A high chair needs a board for the sitter's feet, bolted across its two front legs and removed for folding. The datum is the left leg's front face at its bolt hole. The right hole is 199 mm to the right, and the leg's face there lies 33 mm further back. Both faces turn 3.4° forward toward the outside. They also lean back 3.7° toward the top, and the board lies square to them, so its front edge is raised and the right hole is 2 mm lower than the left.

An M6 × 60 screw comes through each 20 mm leg from behind. Under the board, 32 mm outboard of each screw, a 22 mm wide bracket bears on the leg down to 52 mm below the screw. It is glued to the board, and held by a 4 mm wood screw that rises 28 mm ahead of the leg and reaches 16 mm into the board. A person may put 1,080 N anywhere on the board. It is no step: some 450 N on its middle, or 200 N on its edge, tip a chair that nobody sits in. It may reach 140 mm ahead of the datum. 20,000 a year.

One straight board has to meet two legs in different planes, so its rear edge steps back 33 mm between them, with 10 mm radii that a router can cut. Each half of that edge is angled 3.4° to lie flat on its leg. The front edge is straight, 68 mm ahead of the left leg at its screw and 101 mm ahead of the right one.

The board is oak, 410 × 20 mm, with the grain along its length. 1,080 N at the left end, 107 mm beyond the screw, gives 116 Nm and about 33 MPa where the wood is most cut away. Each screw threads into a 12 × 16 mm steel cross dowel, pressed in from below 33 mm from the rear edge, since a thread in the wood would wear with each removal. A full load on the front edge over the right leg pulls its screw with 1,080 × 101 / 52 = 2,100 N. That puts about 13 MPa across the grain behind the dowel and will dent it. I accept this for a rest that isn't a step.

The part in FreeCAD (millimetres):

```python
"""Footrest. X runs to the right, Y to the front and Z up, square to the board. The brief's datum, at the left screw, is at x = -98.3, y = 0, z = -2."""

from math import asin, atan, cos, degrees, radians, sin, tan
import FreeCAD as App
import Part
from FreeCAD import Vector

SLOPE, SPLAY = 47, 5  # the legs' angle to the floor, and their spread to front and rear
LEG_T = 20
FIT = 0.1  # the cross dowels' holes are so much narrower, for a press fit
WASHER_T = 1.6
PILOT_D = 3
LINK_T = 3
ROCK = 0.4
STANDOFF, KNEE_PLAY = 3, 0.05  # the chair's folding links run between the front legs: their distance from one leg, and the play at their joint
GAP = STANDOFF + 2 * (ROCK + LINK_T + WASHER_T) + KNEE_PLAY  # between the two front legs, which cross each other
REST_X, REST_L, REST_T, REST_DEPTH, REST_CORNER, REST_R, REST_STEP_R = -147, 410, 20, 68, 18, 3, 10
BOLT_HOLE = 6.6
BARREL_D, BARREL_L, BARREL_IN = 12, 16, 33  # M6 cross dowel, pressed in flush with the underside
BRACKET_X = 32
BRACKET_H = 44
BRACKET_SCREW_Y, BRACKET_SCREW_L = 28, 60


def sind(a):
    return sin(radians(a))


def cosd(a):
    return cos(radians(a))


def tand(a):
    return tan(radians(a))


SKEW = degrees(asin(sind(SPLAY) * cosd(SLOPE)))  # the faces of the open legs, seen from above
LEAN = degrees(atan(tand(SPLAY) * sind(SLOPE)))  # and seen from the side


def rest_seats():
    """Where each screw enters the footrest's edge, seen from above: left, then right."""
    stagger = (LEG_T + GAP) / 2 * tand(SPLAY)  # keeps square holes in line on the two legs of a cross
    left, right = [
        ((REST_X + shift) * cosd(SPLAY) + LEG_T / 2 * sind(SPLAY)) * cosd(SLOPE) for shift in (stagger, -stagger)
    ]
    return [(left, 0), (-right, -(LEG_T + GAP) * cosd(SPLAY) / cosd(LEAN))]


def rest_outline():
    left, right = rest_seats()

    def edge(seat, x):
        return (x, seat[1] + (abs(x) - abs(seat[0])) * tand(SKEW))

    # the step in the rear edge is one leg and one gap deep
    return [
        edge(left, -REST_L / 2),
        edge(left, -REST_T),
        edge(right, REST_T),
        edge(right, REST_L / 2),
        (REST_L / 2, REST_DEPTH),
        (-REST_L / 2, REST_DEPTH),
    ]


points = [Vector(x, y, -REST_T / 2) for x, y in rest_outline()]
rest = Part.Face(Part.makePolygon(points + points[:1])).extrude(Vector(0, 0, REST_T))

# The upright edges have their middle at z = 0, those around the top and underside do not.
upright = [e for e in rest.Edges if abs(e.CenterOfMass.z) < REST_T / 4]
rest = rest.makeFillet(REST_STEP_R, [e for e in upright if abs(e.CenterOfMass.x) < REST_L / 4])
upright = [e for e in rest.Edges if abs(e.CenterOfMass.z) < REST_T / 4]
rest = rest.makeFillet(REST_CORNER, [e for e in upright if abs(e.CenterOfMass.x) > REST_L / 4])
rest = rest.makeFillet(REST_R, [e for e in rest.Edges if abs(e.CenterOfMass.z) > REST_T / 4])

# For the two cross dowels, their screws, and the brackets' screws.
up = Vector(0, 0, 1)
for (x, y), side in zip(rest_seats(), (-1, 1)):
    along = Vector(cosd(SKEW), side * sind(SKEW), 0)
    inward = Vector(-side * sind(SKEW), cosd(SKEW), 0)
    underside = Vector(x, y, -REST_T / 2)
    rear_edge = Vector(x, y, (BARREL_L - REST_T) / 2)

    barrel = Part.makeCylinder((BARREL_D - FIT) / 2, BARREL_L, underside + inward * BARREL_IN, up)
    bolt = Part.makeCylinder(BOLT_HOLE / 2, BARREL_IN + BARREL_D, rear_edge, inward)
    pilot = Part.makeCylinder(
        PILOT_D / 2,
        BRACKET_SCREW_L - BRACKET_H,
        underside + along * (side * BRACKET_X) + inward * BRACKET_SCREW_Y,
        up,
    )
    rest = rest.cut(barrel).cut(bolt).cut(pilot)

result = rest
Part.show(result)
```
